This short roof beam joins the left gantry runner of a spraying machine to the side beam of its frame, and carries the compressed-air service unit. From the machine's centre line, the runner's outer face is at 352 mm and the side beam's inner face at 680 mm; both members are 80 mm tall. The air unit weighs 0.32 kg and stands on top, on a foot 72 mm long and 36 mm wide, with two 4.5 mm holes 60 mm apart whose middle is 630 mm from the centre line. Expect a 200 N pull on its hose, and up to 2 kN along the beam from the gantry's drive. The unit must come off from above. Glaze mist and wash water reach it. Yearly need: 20.

A 40 × 80 × 2 mm box section, sawn to 328 mm, fills the bay. At 80 mm tall it is flush with both neighbours, and its 40 mm top takes the 36 mm foot. The loads are small for it: 2 kN over about 460 mm² is 4 MPa.

The air unit's screws need a thread, and a 2 mm wall holds fewer than three turns of M4. Two 6 mm holes in the top face therefore take blind rivet nuts, which can be set from outside after the beam is welded in and its ends are closed. They sit 60 mm apart, and the outer one is 20 mm from the beam's end. Only the top wall is drilled, so water has no way through the underside. What creeps in past the nuts and screws on top would have no way out either, so the nuts are set in sealant, and the screws go in with sealant on their threads.

The material is 304, for the washing and for welding to the frame.

The model, in OpenSCAD:

```openscad
// Bay beam, drawn half a turn round from its place on the machine: here x runs
// from the centre line out to the left, and z = 0 is the beam's mid-height.

$fn = 96;
eps = 0.01;

NUT_HOLE_4 = 6;  // blind rivet nuts
TUBE_WALL = 2;
TUBE = 80;
POST_X = 720;
RUNNER_X = 332;
RUNNER_W = 40;
AIR_UNIT_X = -630;

BAY = [RUNNER_X + RUNNER_W / 2, POST_X - TUBE / 2];

function both(pitch, middle = 0) = [middle - pitch / 2, middle + pitch / 2];

module rounded_rectangle(w, h, r) {
    offset(r = r)
        square([w - 2 * r, h - 2 * r], center = true);
}

// Box section along z, starting at z = 0.
module box_tube(w, h, wall, length) {
    linear_extrude(length)
        difference() {
            rounded_rectangle(w, h, wall + 1);
            rounded_rectangle(w - 2 * wall, h - 2 * wall, 1);
        }
}

module bay_tube() {
    translate([BAY[0], 0, 0])
        rotate([90, 0, 90])
            box_tube(RUNNER_W, TUBE, TUBE_WALL, BAY[1] - BAY[0]);
}

difference() {
    bay_tube();
    for (x = both(60, -AIR_UNIT_X))
        translate([x, 0, TUBE / 2 - TUBE_WALL - eps])
            cylinder(d = NUT_HOLE_4, h = TUBE_WALL + 2 * eps);
}
```
